A flat panel closes the top of a motor's drive housing and lets plugs, switch and lamps through. With x from the motor's mounting face and y from the centre line, its recess runs from x = 5.55 to 68.55 mm, is 39.7 mm wide with 4.1 mm corners, and is 0.8 mm deep over the housing; from x = 50 mm a removable cover slides in beneath, 1 mm below the top. Transfer tape holds the panel to the housing only, so that the cover still comes off and the panel can be peeled. Three connector bodies come through: x 17.65 to 24.9, y −15.25 to 10.65; x 41.35 to 48.6, y 0.8 to 16.2; and the same x, y −16.75 to 0.55. A switch fills x 52.3 to 60.1, y ±5.9, and two 3 mm lamps stand at x 18.4 and 23.6, y 14.6. It sees indoor handling, and 20,000 are wanted each year.

The recess is 0.8 mm deep, so a 0.8 mm sheet lies flush but for the thickness of its tape, and leaves 0.2 mm for the cover to slide beneath. The panel needs no screw holes, but no tape may lie over the cover: a press on the panel there would close the gap and stick the cover fast. Stamped 5052 aluminium is stiff enough at that thickness to span the openings, and one die pierces and blanks it at this volume.

The panel is 62.7 × 39.4 mm with 4 mm corners, about 0.15 mm smaller than the recess on each side.

Each window is 0.25 mm larger than its connector or switch all round. The two rear connectors stand only 0.25 mm apart, and no strip of metal could survive between them, so they share one window. The narrowest strips left are about 2 mm, between the two lamp holes and from them to the long connector's window. That is more than twice the sheet's thickness and can be pierced cleanly.

The lamp holes are 3.2 mm, and the windows' corners have a 0.3 mm radius.

The part in build123d (millimetres):

```python
"""Top panel. x and y are the product's."""

import math
from build123d import *

PANEL_T, PANEL_W, PANEL_FROM, PANEL_TO, PANEL_R = 0.8, 39.4, 5.7, 68.4, 4
PANEL_PLAY, WINDOW_PLAY, WINDOW_R = 0.1, 0.25, 0.3
PITCH = 3.5
SIGNAL, SERIAL, SUPPLY = (7, 21.9, -2.3, 0), (4, 44.35, 8.5, 180), (2, 44.35, -8.1, 180)
HEADER_BACK = -4.25
HEADER_FRONT = 3
HEADER_ENDS = 1.4
FLANGED_L = 17.3
DIP_X = 56.2
DIP_W = 7.8
DIP_L = 11.8
LAMP_X = (18.4, 23.6)
LAMP_Y = 14.6


def polar(radius, degrees):
    return radius * math.cos(math.radians(degrees)), radius * math.sin(math.radians(degrees))


def turned(point, degrees):
    c, s = polar(1, degrees)
    return point[0] * c - point[1] * s, point[0] * s + point[1] * c


def header_box(terminal):
    """(x0, x1, y0, y1) of a terminal's header on the interface board."""
    ways, x, y, turn = terminal
    half = (FLANGED_L if terminal == SUPPLY else ways * PITCH + HEADER_ENDS) / 2
    ends = sorted(x + turned((reach, 0), turn)[0] for reach in (HEADER_BACK, HEADER_FRONT))
    return *ends, y - half, y + half


def panel_windows():
    """The corners of the three windows; the serial and supply headers share one."""
    serial, supply, p = header_box(SERIAL), header_box(SUPPLY), WINDOW_PLAY
    boxes = [header_box(SIGNAL), (*serial[:2], supply[2], serial[3]), (DIP_X - DIP_W / 2, DIP_X + DIP_W / 2, -DIP_L / 2, DIP_L / 2)]
    return [[(x0 - p, y0 - p), (x1 + p, y0 - p), (x1 + p, y1 + p), (x0 - p, y1 + p)] for x0, x1, y0, y1 in boxes]


LAMP_POINTS = [(x, LAMP_Y) for x in LAMP_X]
LAMP_WINDOW = 3 + 2 * PANEL_PLAY

with BuildPart() as panel:
    with BuildSketch():
        with Locations(((PANEL_FROM + PANEL_TO) / 2, 0)):
            RectangleRounded(PANEL_TO - PANEL_FROM, PANEL_W, PANEL_R)
        for (x0, y0), _, (x1, y1), _ in panel_windows():
            with Locations(((x0 + x1) / 2, (y0 + y1) / 2)):
                RectangleRounded(x1 - x0, y1 - y0, WINDOW_R, mode=Mode.SUBTRACT)
        with Locations(*LAMP_POINTS):
            Circle(LAMP_WINDOW / 2, mode=Mode.SUBTRACT)
    extrude(amount=PANEL_T)

result = panel.part
```
